Each toy has two crank shafts with a crank at both ends, and the two pins on a shaft must stand half a turn apart. That makes 800,000 cranks a year; one tool for all of them would be welcome.

Measure along the shaft from its middle. The gearbox wall runs from 9.8 to 11.3 mm and has a 7.2 mm bore, in which the crank is to turn. A gear inside ends at 8.4. The steel shaft is a hexagon, 3 mm across flats, up to 11.6, with one flat 0.35 mm deeper; from there a 2 mm round end, knurled to keep the crank on, goes on to 13.5.

The crank carries a nylon plate, which lies from 13.8 to 16.8 and has a 5.2 mm hole. The hole's centre circles the shaft at 5.5 mm. The plate must not come off, and must turn freely.

The pin takes up to 40 N, and the shaft 75 mN m. Greased, about 86 rpm.

Acetal slides well in the nylon plate and the gearbox wall, so hub, web and pin are one acetal moulding.

The deep flat of the hexagonal hole lies square to the throw. Turned round for the other end of the shaft, the same crank then has its pin on the opposite side, so one tool serves all four places.

The 7 mm hub starts at 8.6 mm, clear of the gear, and grips the hexagon over 3 mm. The round end of the shaft presses into a 1.95 mm hole behind it. The web is 2.2 mm thick and runs 0.2 mm off the wall.

The pin is 5 mm thick and ends 0.15 mm beyond the plate. A washer-head screw seats on it and keeps the plate on without clamping it. The screw's 1.75 mm pilot leaves a 1.6 mm wall. Bending is small: 40 N × 1.6 mm / 12 mm³ = 5 MPa.

The part in CadQuery (millimetres):

```python
"""Crank."""

import math
import cadquery as cq

PLAY = 0.2  # between the web and the gearbox wall
PRESS = 0.05
GAP = 0.15  # between the plate and the screw's head
SMALL_PILOT_D = 1.75
PLATE_X = 13.8
PLATE_T = 3
THROW = 5.5
CASE_OUT = 11.3
HEX_AF, HEX_X, SHAFT_END_D, CRANK_HUB_D, CRANK_PIN_D, CRANK_HUB_X, CRANK_WEB_X = 3, 11.6, 2, 7, 5, 8.6, CASE_OUT + PLAY
MASTER_FLAT = 0.35
CRANK_PIN_X = PLATE_X + PLATE_T + GAP


def polar(radius, angle):
    return radius * math.cos(math.radians(angle)), radius * math.sin(math.radians(angle))


def rod_z(at, start, end, d):
    """A round boss, peg or hole along z from start to end, at (x, y)."""
    return cq.Workplane("XY", origin=(*at, start)).circle(d / 2).extrude(end - start)


def hexagon_corners(across):
    """A hexagon whose flat toward +y lies deeper than the others, so that it fits its hole in one position only."""
    corner, master = across / math.sqrt(3), across / 2 - MASTER_FLAT
    return [(corner, 0), *((way * (corner - master / math.sqrt(3)), master) for way in (1, -1)), *(polar(corner, angle) for angle in (180, 240, 300))]


def hexagon_hole(mouth, end):
    """With a lead-in on all six flats."""
    steps = ((mouth, 0.6), (mouth + 0.3, 0), (end, 0))
    wires = [
        cq.Wire.makePolygon([cq.Vector(*corner, z) for corner in hexagon_corners(HEX_AF - PRESS + grow)], close=True)
        for z, grow in steps
    ]
    return cq.Workplane(obj=cq.Solid.makeLoft(wires, True))


result = (
    cq.Workplane("XY", origin=(THROW / 2, 0, CRANK_WEB_X))
    .slot2D(THROW + CRANK_HUB_D + 1.6, CRANK_HUB_D + 1.6)
    .extrude(PLATE_X - CRANK_WEB_X - 0.1)
    .union(rod_z((0, 0), CRANK_HUB_X, CASE_OUT + 1, CRANK_HUB_D))
    .union(rod_z((THROW, 0), PLATE_X - 1, CRANK_PIN_X, CRANK_PIN_D))
    .faces("<Z or >Z")
    .edges()
    .chamfer(0.3)
    .cut(hexagon_hole(CRANK_HUB_X, HEX_X).rotate((0, 0, 0), (0, 0, 1), 180))
    .cut(rod_z((0, 0), HEX_X, PLATE_X, SHAFT_END_D - PRESS))
    .cut(rod_z((THROW, 0), CASE_OUT, CRANK_PIN_X, SMALL_PILOT_D))
)
```
